A camera gimbal's roll motor needs a bracket that joins it to a small rubber-hung plate. Datum: the roll axis and the motor's rear face, with y pointing away from the motor and z up.

The motor is 33 across. It has a 17.96 spigot, 2 long, and M2 threads on a 12.5 radius at 45 degrees. Its winding leads leave at z 11.5. The plate's top is at z -3. It is solid from x 9 outward on both sides and starts at y 4, or at y -6.5 beyond x 19.5. It is 1.5 thick, and M2.5 x 6 screws come up through it. A 6 mm post stands at x 0, y 11. A circuit board above the plate starts at y 17.5, from z 0 to 1.6, and spans both sides.

The turning side carries a 3 mm pin at radius 19.5, straight down when level; it runs along y and ends at y 2. Stop it just beyond 30 degrees each way. A fixed plate below, at z -14 to -12.5, has a notch 44 wide, open toward the motor and ending at y 6.5.

A hand may press the camera down with 20 N, 85 ahead of the face. We build 150.

Motor face and plate stand at right angles and must stay square under load, so one piece milled from 6061-T6 beats a bent bracket.

The face is a 3 mm disc of the motor's diameter, with an 18 mm bore for its spigot, four 2.2 holes, and a 3 mm hole at z 11.5 for the leads.

Two lugs run back 17 mm on the plate, from x 11 to 19 on each side, so the post passes between them. Each is 4.5 high and has two M2.5 threads, 6.5 apart, that use the screws' full 4.5 mm. The hand load bends the lugs just behind the disc: 20 x 88 = 1,760 N mm on 54 mm³ is 33 MPa.

Two ears, 6 wide, stand 46 degrees either side of straight down. The pin meets them at 33 degrees. They reach x 17.7, so 4.3 mm is left to the notch's sides. Behind the disc, 3.5 mm is left to its end.

The model, in build123d:

```python
"""Roll mount. The origin lies on the roll axis, in the face that takes the motor."""

import math
from build123d import *

CLEAR = {2: 2.2, 2.5: 2.7, 3: 3.4}
LEAD_IN = 0.3
ARM_Z = 170  # above the ground, as are LOWER_Z, FLOOR_Z, FLOAT_Z and the roll axis at GIMBAL_Z
CLAMP_H = 25
PLATE_T = 1.5
LOWER_Z = ARM_Z - CLAMP_H / 2 - PLATE_T
FLOOR_Z = LOWER_Z + PLATE_T
GIMBAL_Z = 170
GM_D = 33
GM_BOLT_R = 12.5
GM_PILOT_D = 18
STOP_EAR_R, STOP_EAR_W, STOP_EAR_ANGLE = 20.5, 6, 46  # the pin meets them about 3 degrees past the roll range of 30
ROLL_MOUNT_T, LUG_FROM, LUG_TO, LUG_L, LUG_H, ROLL_WIRE_Z, ROLL_WIRE_D = 3, 11, 19, 17, 4.5, 11.5, 3
LUG_HOLES = [(x, y) for x in (-15, 15) for y in (7, 13.5)]
ISOLATOR_GAP = 8
FLOAT_Z = FLOOR_Z + ISOLATOR_GAP
LUG_Z = FLOAT_Z + PLATE_T - GIMBAL_Z


def polar(radius, angle):
    return radius * math.cos(math.radians(angle)), radius * math.sin(math.radians(angle))


def bolt_circle(radius, first=45, count=4):
    return [polar(radius, first + k * 360 / count) for k in range(count)]


def discs(points, d, plane=Plane.XY):
    with BuildSketch(plane) as sketch:
        with Locations(*points):
            Circle(d / 2)
    return sketch.sketch


def level(z):
    return Plane.XY.offset(z)


def cut(sketch, depth, plane=Plane.XY):
    extrude(sketch, amount=depth, dir=plane.z_dir, mode=Mode.SUBTRACT)


def holes(plane, d, depth, points=((0, 0),)):
    """Holes that go into the face on that plane."""
    cut(discs(points, d, plane), -depth, plane)


def countersinks(plane, d, depth=LEAD_IN, points=((0, 0),)):
    """A 90 degree mouth on holes of diameter d."""
    with Locations(*(plane * Pos(x, y) for x, y in points)):
        Cone(d / 2, d / 2 + depth, depth, align=(Align.CENTER, Align.CENTER, Align.MAX), mode=Mode.SUBTRACT)


face = Plane.XZ
with BuildPart() as mount:
    with BuildSketch(face) as plate:
        Circle(GM_D / 2)
        with Locations((0, LUG_Z + LUG_H / 2)):
            Rectangle(2 * LUG_TO, LUG_H)
        fillet(plate.vertices().filter_by(lambda v: abs(v.X) < LUG_TO - 1), 2.2)
        for side in (1, -1):
            SlotCenterPoint(polar(STOP_EAR_R / 2, side * STOP_EAR_ANGLE - 90), polar(STOP_EAR_R, side * STOP_EAR_ANGLE - 90), STOP_EAR_W)
        fillet(plate.vertices().filter_by(lambda v: v.Y < -GM_D / 4 and abs(math.hypot(v.X, v.Y) - GM_D / 2) < 0.01), 2.2)
    extrude(amount=-ROLL_MOUNT_T)
    with Locations(*[(side * (LUG_FROM + LUG_TO) / 2, LUG_L / 2, LUG_Z + LUG_H / 2) for side in (1, -1)]):
        Box(LUG_TO - LUG_FROM, LUG_L, LUG_H)
    holes(face, GM_PILOT_D, ROLL_MOUNT_T)
    countersinks(face, GM_PILOT_D)
    holes(face, CLEAR[2], ROLL_MOUNT_T, bolt_circle(GM_BOLT_R))
    holes(face, ROLL_WIRE_D, ROLL_MOUNT_T, [(0, ROLL_WIRE_Z)])
    holes(level(LUG_Z + LUG_H), 2.5, LUG_H, LUG_HOLES)

result = mount.part
```
